On each side of a 1:14 dumper's deck there is a patch where a driver would step up. It needs a non-slip tread, to scale, that also covers the deck's raw edge.

Measured inward from the deck's outer edge, and along it from the bulkhead:
- Deck 5 thick, top edge chamfered 0.5. A pocket from below leaves 2 between 9.3 and 20.8 in, from 6.5 along.
- Four threaded M1.6 holes: 4.3 and 22.8 in, at 2.5 and 27.1 along. Hexagon bolts, 2.5 across flats.
- A step begins 25.3 in; the hood begins 29.8 along.
- It may stand out 1.2 past the edge. The track runs 1 mm under the deck, its side 0.8 in from the edge.
- Hands and sand rub it; the deck backs it.
- Left and right decks are mirror images. 600 pieces a year.

Sheet steel DC01, 0.8 mm thick, is cut and engraved by laser and then bent once. It is deburred, for hands rub it, and painted black, for bare DC01 rusts. The hole pattern is symmetrical along the edge, so the same piece, turned round, serves both sides.

The tread is made by sinking the ground 0.3 mm and leaving diamonds of 2.0 x 0.7 mm standing, turned left and right by turns at 2.3 mm pitch. Half a millimetre of steel remains, enough on a deck that is unbroken and at least 2 mm thick under it. Round each hole a 3.2 mm pad stays at full height, so the bolt's head sits flat.

The plate is 29 mm long and leaves gaps of 0.3 and 0.5 mm at its ends. Its lip reaches 5.3 mm down, past the deck's lower edge, and stands out 0.8 mm, outside the track. The bend itself isn't engraved and keeps its full thickness. Its inner radius of 0.8 mm fits the chamfer to within 0.06 mm, so the chamfer's corners are broken with a file.

The model, in build123d:

```python
"""Tread plate, as it lies on the right of the deck.

x runs along the deck's edge from the plate's middle, 14.8 from the bulkhead; y runs outward from
the plate's inner edge, 25.1 in from the deck's edge; z runs up from the deck's top.
"""

from math import cos, dist, pi, radians, sin, tan
from build123d import *

X, Y, Z = Vector(1, 0, 0), Vector(0, 1, 0), Vector(0, 0, 1)
SIDES = (-1, 1)  # toward the plate's two ends
CUT = Mode.SUBTRACT
CLEAR = {1.6: 1.8, 2: 2.2}
DRILL_POINT = 118
DECK_HALF = 47.3
TREAD_T, TREAD_R, ETCH, TREAD_PITCH, DIAMOND = 0.8, 0.8, 0.3, 2.3, (2.0, 0.7)
TREAD_L, TREAD_IN, TREAD_DROP, TREAD_PAD = 29, 22.2, 5.3, 3.2
TREAD_W = DECK_HALF + TREAD_T - TREAD_IN
TREAD_HOLES = [(s * 12.3, y) for s in SIDES for y in (2.3, 20.8)]


def polygon(points, plane=Plane.XY):
    """A sketch through (u, v) or (u, v, corner radius)."""
    with BuildSketch(plane) as sketch:
        with BuildLine():
            Polyline(*[p[:2] for p in points], close=True)
        make_face()
        for u, v, r in (p for p in points if len(p) == 3):
            fillet(sketch.vertices().sort_by_distance((u, v, 0))[0], r)
    return sketch.sketch


def turn(section, plane=Plane.XY, mode=Mode.ADD):
    """Revolves a half section about the plane's normal."""
    points = [(0, section[0][1])] * bool(section[0][0]) + section + [(0, section[-1][1])] * bool(section[-1][0])
    revolve(polygon(points, Plane(plane.origin, plane.x_dir, -plane.y_dir)), Axis(plane.origin, plane.z_dir), mode=mode)


def bore(at, way, steps, point=False):
    """A stepped hole of (diameter, depth), flat or ending in the drill's point."""
    section = [p for (d, z), start in zip(steps, [0] + [z for _, z in steps]) for p in ((d / 2, start), (d / 2, z))]
    tip = [(0, steps[-1][1] + steps[-1][0] / 2 / tan(radians(DRILL_POINT / 2)))] * point
    turn(section + tip, Plane(at, z_dir=way), CUT)


def hole(at, way, d, depth, point=False):
    bore(at, way, [(d, depth)], point)


def diamonds(us, vs, holes=()):
    """The corners of each raised diamond in a field, turned left and right by turns."""
    counts = [int((b - a - 0.4) / TREAD_PITCH) for a, b in (us, vs)]
    found = []
    for i in range(counts[0]):
        for j in range(counts[1]):
            u, v = (sum(span) / 2 + (k - (n - 1) / 2) * TREAD_PITCH for span, k, n in ((us, i, counts[0]), (vs, j, counts[1])))
            if all(dist((u, v), h) > TREAD_PAD / 2 + 1.1 for h in holes):
                angle = pi / 4 + (i + j) % 2 * pi / 2
                found.append([(u + DIAMOND[k % 2] / 2 * cos(angle + k * pi / 2), v + DIAMOND[k % 2] / 2 * sin(angle + k * pi / 2)) for k in range(4)])
    return found


def etch(plane, us, vs, holes=()):
    """Sinks the ground of a field, and leaves its diamonds and screw pads standing."""
    islands = [Wire.make_polygon(d) for d in diamonds(us, vs, holes)] + [Wire.make_circle(TREAD_PAD / 2, Plane((*h, 0))) for h in holes]
    ground = Face(Wire.make_polygon([(us[0], vs[0]), (us[1], vs[0]), (us[1], vs[1]), (us[0], vs[1])]), islands)
    extrude(plane * ground, ETCH, dir=-plane.z_dir, mode=CUT)


TREAD_KNEE = TREAD_R + TREAD_T

us = (-TREAD_L / 2, TREAD_L / 2)
section = [(0, 0), (TREAD_W - TREAD_T, 0, TREAD_R), (TREAD_W - TREAD_T, -TREAD_DROP), (TREAD_W, -TREAD_DROP), (TREAD_W, TREAD_T, TREAD_KNEE), (0, TREAD_T)]
with BuildPart() as plate:
    extrude(polygon(section, Plane.YZ), TREAD_L / 2, both=True)
    etch(Plane.XY.offset(TREAD_T), us, (0, TREAD_W - TREAD_KNEE), TREAD_HOLES)
    etch(Plane((0, TREAD_W, -TREAD_R), X, Y), us, (0, TREAD_DROP - TREAD_R))
    for x, y in TREAD_HOLES:
        hole((x, y, 0), Z, CLEAR[1.6], TREAD_T)

result = plate.part
```
